This plate closes the window in the back of a welding robot's base and carries every connection. Datum is the window's centre, seen from outside, x right and y up, in mm. The window is 144 × 122. The flat face round it is 180 wide and runs from 78 below centre to 78 above; it can be tapped.

- Main connector: body 34 × 80 through the plate at (-48, 0), four M4 screws on 32 × 103.
- Battery box: body 60 × 60 at (30, -24), M4 screws at (65, 4) and (-5, -52).
- Screw-in sockets: M24×1 at (-3, 38), M12×1 at (28, 38) and (54, 38).
- Hose fittings: M10×1 at (-17.5, -10) and (-17.5, -36).
- M6 earth screw at (30, 19), put through from behind with the earth cable's lug under its head, and a nut in front.

Sockets and fittings also get lock nuts behind. People plug and pull cables by hand, in a dusty welding shop. We need 400 a year.

The plate is flat, full of openings, and has to hold threads and conduct to earth. That suggests mild steel S235, laser-cut, then drilled and tapped, with a powder coat against rust. The earth screw needs a bare spot in that coat, on the back, under the lug. The eleven tapped holes are plugged during coating, since the powder would clog their threads.

At 4 mm thick it gives the 1 mm pitch fittings four turns of thread and the M4 screws between five and six. The lock nuts behind secure the fittings, so that is enough.

The outline is 174 × 148, which overlaps the window by 15 mm at the sides and 13 mm above and below. Four 6.6 mm holes on 160 × 134 take M6 screws into the base; their centres lie 7 mm from the plate's edge and 8 or 6 mm outside the window.

The connector opening is 36 × 84 and the battery opening 61 × 61. Both bodies drop in freely, and their own flanges cover the gaps.

The part in build123d (millimetres):

```python
"""Connector plate."""

import math
from typing import NamedTuple
from build123d import *

LEAD_IN = 0.5
PITCH = {3: 0.5, 4: 0.7, 5: 0.8, 6: 1, 8: 1.25, 10: 1.5, 12: 1.75, 16: 2}
CLEARANCE = {3: 3.4, 4: 4.5, 5: 5.5, 6: 6.6, 8: 9, 10: 11, 12: 13.5, 16: 18}
COUNTERBORE = {3: 6, 4: 7.6, 5: 9.5, 6: 11, 8: 14.5, 10: 17.5, 12: 20, 16: 30}
ON_BASE = (Align.CENTER, Align.CENTER, Align.MIN)
AZ = Plane.XY


def corners(width, height, x=0, y=0):
    return [(x + i * width / 2, y + j * height / 2) for i, j in ((1, 1), (-1, 1), (-1, -1), (1, -1))]


class Cut(NamedTuple):
    """A feature cut along the z of its frame, from top to bottom.
    kind: face, pocket, seat, drill, sink, ream, tap, slot (from one point to the other) or groove (from cored out to d)."""
    name: str
    kind: str
    frame: Plane
    points: list
    d: float | tuple  # a face or pocket may be (width, height, corner radius)
    top: float
    bottom: float
    cored: float = 0  # the hole that is there before it
    pitch: float = 0
    through: bool = False

    @property
    def way(self):
        return 1 if self.top > self.bottom else -1

    @property
    def lead(self):
        return self.pitch or PITCH[self.d]

    @property
    def tap_drill(self):
        return round(self.d - self.lead + 0.01, 1)

    @property
    def drilled_to(self):
        return self.bottom - self.way * 3 * self.lead


def rods(frame, points, d, z0, z1, mode=Mode.ADD):
    with Locations(frame.offset((z0 + z1) / 2)), Locations(*points):
        Cylinder(d / 2, abs(z1 - z0), mode=mode)


def cones(frame, points, d0, z0, d1, z1, mode=Mode.ADD):
    (z0, d0), (z1, d1) = sorted([(z0, d0), (z1, d1)])
    with Locations(frame.offset(z0)), Locations(*points):
        Cone(d0 / 2, d1 / 2, z1 - z0, align=ON_BASE, mode=mode)


def machine(cuts):
    """Cuts the features into the part that is being built."""
    for cut in cuts:
        if isinstance(cut.d, tuple):
            prism(outline(corners(*cut.d[:2], *cut.points[0]), *cut.d[2:]), cut.frame, cut.bottom, cut.top, mode=Mode.SUBTRACT)
            continue
        if cut.kind in ("slot", "groove"):
            prism(obround(*cut.points, cut.d) if cut.kind == "slot" else annulus(cut.cored, cut.d), cut.frame, cut.bottom, cut.top, mode=Mode.SUBTRACT)
            continue
        rods(cut.frame, cut.points, cut.d, cut.top, cut.bottom, Mode.SUBTRACT)
        if cut.kind == "seat":
            cones(cut.frame, cut.points, cut.d + 2 * LEAD_IN, cut.top, cut.d - 2 * LEAD_IN, cut.top - 2 * cut.way * LEAD_IN, Mode.SUBTRACT)
        if cut.kind == "tap" and not cut.through:
            rods(cut.frame, cut.points, cut.tap_drill, cut.bottom, cut.drilled_to, Mode.SUBTRACT)


def stand(frame, points, z, way=1):
    """Places on a face of a frame, with z up (1) or down (-1) its axis."""
    return [frame.location * Pos(*p, z) * Rot(0 if way > 0 else 180, 0, 0) for p in points]


class Bolts(NamedTuple):
    """Socket screws whose heads bear at seat and whose threads begin at joint; dowel: (diameter, length, point)."""
    size: int
    length: int
    points: list
    seat: float
    joint: float
    dowel: tuple = ()

    @property
    def way(self):
        return 1 if self.seat > self.joint else -1

    def pin_hole(self, frame, way):
        if not self.dowel:
            return []
        d, length, point = self.dowel
        return [Cut("dowel hole", "ream", frame, [point], d, self.joint, self.joint + way * (length / 2 + 1))]

    def clear(self, frame=AZ, sunk=0.0):
        heads = [Cut(f"M{self.size} head seats", "sink", frame, self.points, COUNTERBORE[self.size], self.seat + self.way * sunk, self.seat)] if sunk else []
        return [*heads, Cut(f"M{self.size} clearance holes", "drill", frame, self.points, CLEARANCE[self.size], self.seat, self.joint, through=True),
                *self.pin_hole(frame, self.way)]

    def tapped(self, frame=AZ, through=0.0):
        bottom = self.joint - self.way * through if through else self.seat - self.way * (self.length + 2 * PITCH[self.size])
        return [Cut(f"M{self.size} threads", "tap", frame, self.points, self.size, self.joint, bottom, through=bool(through)), *self.pin_hole(frame, -self.way)]

    def places(self, frame=AZ):
        return stand(frame, self.points, self.seat, self.way)

    def pin_place(self, frame=AZ):
        return stand(frame, [self.dowel[2]], self.joint - self.dowel[1] / 2)

    def clocking(self, about=(0, 0)):
        """Its dowel, paired with the pilot or the round dowel about which it clocks the piece."""
        d, length, point = self.dowel
        return Pins(d, length, [about, point], self.joint - length / 2)


class Pins(NamedTuple):
    """A pair of dowels that reach from start up their frame's axis."""
    d: int
    length: int
    points: list
    start: float

    def holes(self, top, bottom, frame=AZ, through=False):
        return Cut("dowel holes", "ream", frame, self.points, self.d, top, bottom, through=through)

    @property
    def first(self):
        return self._replace(points=self.points[:1])


def prism(sketch, frame, z0, z1, taper=0.0, mode=Mode.ADD):
    """Extrudes a sketch along the frame's axis from z0 to z1."""
    face = frame.offset(z0).location * sketch.face()
    way = frame.z_dir * math.copysign(1, z1 - z0)
    extrude(face if face.normal_at().dot(way) > 0 else -face, abs(z1 - z0), taper=taper, mode=mode)


def outline(points, radius=0.0):
    with BuildSketch() as flat:
        with BuildLine():
            Polyline(*points, close=True)
        make_face()
        if radius:
            fillet(flat.vertices(), radius)
    return flat.sketch


def obround(a, b, width):
    with BuildSketch() as flat:
        SlotCenterPoint(((a[0] + b[0]) / 2, (a[1] + b[1]) / 2), b, width)
    return flat.sketch


def annulus(bore, d):
    with BuildSketch() as flat:
        Circle(d / 2)
        Circle(bore / 2, mode=Mode.SUBTRACT)
    return flat.sketch


class Panel(NamedTuple):
    """A flat of sheet. points: its corners, or its diameter; holes: (x, y, diameter) or (x, y, width, height); flaps: (a, b, up, panel), bent square to the left of a-b."""
    points: list | float
    holes: list = ()
    flaps: list = ()


def fold(panel, t, at=Location()):
    """Adds the panel and its flaps; the inside radius is one thickness."""
    with BuildSketch() as flat:
        if isinstance(panel.points, list):
            add(outline(panel.points))
        else:
            Circle(panel.points / 2)
        for x, y, *size in panel.holes:
            with Locations((x, y)):
                if len(size) == 1:
                    Circle(size[0] / 2, mode=Mode.SUBTRACT)
                else:
                    Rectangle(*size, mode=Mode.SUBTRACT)
    prism(flat.sketch, Plane(at), 0, t)
    for a, b, up, child in panel.flaps:
        edge = at * Pos(*a) * Rot(0, 0, math.degrees(math.atan2(b[1] - a[1], b[0] - a[0])))
        pivot, width = 2 * t if up > 0 else -t, math.dist(a, b)
        end = edge * Rot(90, 0, 0) * outline(corners(width, t, width / 2, t / 2)).face()
        revolve(end, Axis((edge * Pos(0, 0, pivot)).position, Plane(edge).x_dir * up), 90)
        fold(child, t, edge * Pos(0, abs(pivot), pivot) * Rot(90 * up, 0, 0))


PLATE = (174, 148)
PLATE_T = 4
PLATE_SCREWS = Bolts(6, 14, corners(160, 134), PLATE_T, 0)
MAIN_SOCKET, BATTERY_AT = (-48, 0), (30, -24)
MAIN_SOCKET_SCREWS = Bolts(4, 8, corners(32, 103, *MAIN_SOCKET), PLATE_T + 4, PLATE_T)  # housing size 16B
BATTERY_SCREWS = Bolts(4, 8, [(BATTERY_AT[0] + s * 35, BATTERY_AT[1] + s * 28) for s in (1, -1)], PLATE_T + 4, PLATE_T)
BULKHEADS = {"Welding socket": (24, (-3, 38)), "Feeder socket": (12, (28, 38)), "Signal socket": (12, (54, 38)), "Gas fitting": (10, (-17.5, -10)), "Air fitting": (10, (-17.5, -36))}
EARTH_PALM = 1.7
EARTH_SCREW = Bolts(6, 14, [(30, 19)], -EARTH_PALM, 0)
CONNECTOR_PLATE = Panel(corners(*PLATE), [(*MAIN_SOCKET, 36, 84), (*BATTERY_AT, 61, 61), *((*p, CLEARANCE[6]) for p in PLATE_SCREWS.points + EARTH_SCREW.points)])
CONNECTOR_PLATE_CUTS = [*MAIN_SOCKET_SCREWS.tapped(through=PLATE_T), *BATTERY_SCREWS.tapped(through=PLATE_T),
                        *(Cut(name, "tap", AZ, [at], d, PLATE_T, 0, pitch=1, through=True) for name, (d, at) in BULKHEADS.items())]

with BuildPart() as plate:
    fold(CONNECTOR_PLATE, PLATE_T)
    machine(CONNECTOR_PLATE_CUTS)

result = plate.part
```
